Design the rear load surface of a research rover, on which users screw or strap instruments. Datum: the middle of the line through the two front screws; x rearward, y sideways.

- Support: two tail walls along the deck, 60 apart inside, and a solid front wall from x 25 to x 32, with blocks in its corners to x 36; the tail ends at x 153.
- Fixings: M4 at (0, ±24) and (134, ±27), and an M4 hand screw at (134, 0).
- Side covers begin at y ±33.3.
- The front deck has a notch for this part: its edge lies at x −9 out to y ±24, then runs through (−7, ±30) to (9, ±37).
- Users' brackets take M5 screws on a grid of 15 along by 18 across.
- Straps up to 12 wide must pass through.
- Load: 5 kg anywhere, outdoors.

A flat plate does all of this, so it is laser-cut from 2 thick 6061 aluminium, which stands the weather bare. With 49 N in the middle of the 60 span, a strip 30 wide, which loses the width of two holes to the grid, sees about 58 MPa, far below the alloy's yield.

The plate is 66 wide and leaves 0.3 to each cover. Its front end is a tongue that follows the notch with a small gap, so both decks read as one surface and the front screws still reach their threads.

Seven rows of three 5.5 holes give the M5 grid from x 28 to x 118. The first row lies over the tail's front wall, so only six take screws. Four slots of 20 x 5 lie outside the grid, at x 39 and x 99. They sit at y ±27, between the tail's side walls, with 3.5 of metal left to the plate's edge. The front pair is open below for 13 of its length.

The model, in FreeCAD:

```python
"""Rear deck. The origin lies 7 ahead of the brief's datum, so the front screws are at x = 7; the underside lies on z = 0."""

import FreeCAD as App
import Part
from FreeCAD import Vector

CLEAR = {2: 2.4, 2.5: 2.7, 3: 3.4, 4: 4.5, 5: 5.5}
TAIL_X = 160
DECK_T = 2
SHELF_X = 16
TAIL_HALF = 33
GRID_X, GRID_Y, GRID_D = 15, 18, 5.5
REAR_FIRST = 35
REAR_COUNT = 7
TONGUE_X, TONGUE_HALF = -2, 24
STRAP_X, STRAP_Y, STRAP_L, STRAP_W = (46, 106), 27, 20, 5
KNOB_X = 141


def both(*spots):
    """Each spot on the left, then on the right."""
    return [(x, side * y) for x, y in spots for side in (-1, 1)]


TONGUE_POSTS = both((7, 24))
TAIL_POSTS = both((KNOB_X, 27))


def outline(corners, height):
    """A polygonal plate; a corner (x, y, r) is rounded."""
    points = [Vector(c[0], c[1], 0) for c in corners]
    plate = Part.Face(Part.makePolygon(points + points[:1])).extrude(Vector(0, 0, height))
    for x, y, r in (c for c in corners if len(c) == 3):
        middle = Vector(x, y, height / 2)
        plate = plate.makeFillet(r, [e for e in plate.Edges if e.CenterOfMass.distanceToPoint(middle) < 1e-4])
    return plate


def slot(x, y, length, width, height):
    """A round-ended slot along x, centred on (x, y)."""
    r = width / 2
    h = length / 2 - r
    a, b = Vector(x - h, y - r, 0), Vector(x + h, y - r, 0)
    c, d = Vector(x + h, y + r, 0), Vector(x - h, y + r, 0)
    wire = Part.Wire([
        Part.LineSegment(a, b).toShape(),
        Part.Arc(b, Vector(x + h + r, y, 0), c).toShape(),
        Part.LineSegment(c, d).toShape(),
        Part.Arc(d, Vector(x - h - r, y, 0), a).toShape(),
    ])
    return Part.Face(wire).extrude(Vector(0, 0, height))


half = [(TONGUE_X + 0.5, TONGUE_HALF - 0.3, 5.5), (TONGUE_X + 2.5, TAIL_HALF - 3.4, 3.5), (SHELF_X - 8, TAIL_HALF), (TAIL_X, TAIL_HALF, 1)]
deck = outline([*half, *((x, -y, *r) for x, y, *r in half[::-1])], DECK_T)

cuts = []
for i in range(REAR_COUNT):
    for j in (-1, 0, 1):
        cuts.append(Part.makeCylinder(GRID_D / 2, DECK_T, Vector(REAR_FIRST + GRID_X * i, GRID_Y * j, 0)))
for x, y in [*TONGUE_POSTS, *TAIL_POSTS, (KNOB_X, 0)]:
    cuts.append(Part.makeCylinder(CLEAR[4] / 2, DECK_T, Vector(x, y, 0)))
for x, y in both(*((x, STRAP_Y) for x in STRAP_X)):
    cuts.append(slot(x, y, STRAP_L, STRAP_W, DECK_T))

result = deck.cut(cuts)
Part.show(result)
```
